A contact for one AA cell at the end of a toy's battery bay. Each toy has two: the cell's pip touches one, and a 4.4 mm coil spring is soldered to the other. That makes 400,000 a year.

Datum: the bay floor, below the cell's axis.
- The cell's axis is 7.15 mm above the floor.
- A groove in the bay's end wall: 11.5 wide, 0.43 deep, 11 high, open at the top. Lips over its edges leave 9.6 mm free.
- The floor is 1.3 thick. At the wall it has a slot of 0.65 x 2.5 mm, centred 4 mm to one side.
- A wire is soldered on behind the floor.
- Current: 0.5 A in use, 1.6 A for a moment at the start.
- It must stay in when cells are changed and when the toy falls from 850 mm.

The same plate has to serve as a bare contact and as a base for a spring, so it stays flat and takes solder anywhere. Nickel-plated mild steel does that, resists rust and costs little. At 1.6 A its resistance doesn't matter.

I blank it from 0.4 mm strip, which slides into the groove with hardly any play. It is 11.4 mm wide, so the lips hold about 0.9 mm of each edge. It is 11 mm high, the full groove, and the cell's pip meets it well inside.

The groove is open at the top, so something must hold the plate down. A tab 2 mm wide and 4 mm long goes through the slot, and 2.7 mm of it comes out behind the floor. Bent over there, it locks the plate and becomes the solder tag for the wire. No screw or glue is needed.

The tab's end has rounded corners so that it finds its slot.

The model, in build123d:

```python
"""Terminal plate."""

import math
from build123d import *

FLOOR_T = 1.3
CELL_PITCH = 14.7
CONTACT_T, CONTACT_W, CONTACT_H, TAB_W, TAB_L, TAB_OFF, TAB_BEND = 0.4, 11.4, 11, 2, 4, 4, 0.3


def outline(corners, grow=0.0, on_axis=False):
    """A face through corners (x, y, radius), grown all round."""
    spots, count = [Vector(c[0], c[1]) for c in corners], len(corners)
    hand = math.copysign(1, sum(spots[k - 1].cross(spots[k]).Z for k in range(count)))
    ends = []
    for k, corner in enumerate(corners):
        a, b = (spots[k] - spots[k - 1]).normalized(), (spots[(k + 1) % count] - spots[k]).normalized()
        turn = a.cross(b).Z
        grow_a, grow_b = (0 if on_axis and k == edge else grow for edge in (0, count - 1))
        spot = spots[k] + (a * grow_b - b * grow_a) * (hand / turn)
        radius = max(corner[2] + grow * math.copysign(1, turn * hand), 0.2) if len(corner) > 2 and corner[2] else 0
        half = math.acos(a.dot(b)) / 2
        ends.append((spot - a * radius * math.tan(half), spot + (b - a).normalized() * radius * (1 / math.cos(half) - 1), spot + b * radius * math.tan(half), radius))
    edges = []
    for k, (start, middle, end, radius) in enumerate(ends):
        edges.append(Edge.make_line(ends[k - 1][2], start))
        if radius:
            edges.append(Edge.make_three_point_arc(start, middle, end))
    return Face(Wire(edges))


def contact_outline(cells):
    """The flat of a contact plate for one or two cells, standing on y = 0, with a tab for each that goes through the bay's floor."""
    tabs = [(x + TAB_OFF + dx, y, r) for x in (0, CELL_PITCH)[:cells]
            for dx, y, r in ((-TAB_W / 2, 0, 0.25), (-TAB_W / 2, -TAB_L, 0.6), (TAB_W / 2, -TAB_L, 0.6), (TAB_W / 2, 0, 0.25))]
    far = CONTACT_W / 2 + (cells - 1) * CELL_PITCH
    return [(-CONTACT_W / 2, 0, 0.4), *tabs, (far, 0, 0.25), (far, CONTACT_H, 1), (-CONTACT_W / 2, CONTACT_H, 1)]


def contact_blank(cells):
    with BuildPart() as plate:
        extrude(outline(contact_outline(cells)), CONTACT_T, dir=(0, 0, 1))
    return plate.part


cells = 1
way = -1

start, allowance = TAB_BEND - FLOOR_T - 0.05, math.pi / 2 * (TAB_BEND + CONTACT_T / 2)
axis = Axis((0, start, CONTACT_T / 2 + way * (TAB_BEND + CONTACT_T / 2)), (-way, 0, 0))
tips = contact_blank(cells).split(Plane.XZ.offset(allowance - start), Keep.TOP)
with BuildPart() as plate:
    add(contact_blank(cells))
    split(bisect_by=Plane.XZ.offset(-start), keep=Keep.BOTTOM)
    revolve(plate.faces().group_by(Axis.Y)[0], axis, 90)
    add([(Pos(0, allowance) * tip).rotate(axis, 90) for tip in (tips if isinstance(tips, list) else tips.solids())])

result = plate.part
```
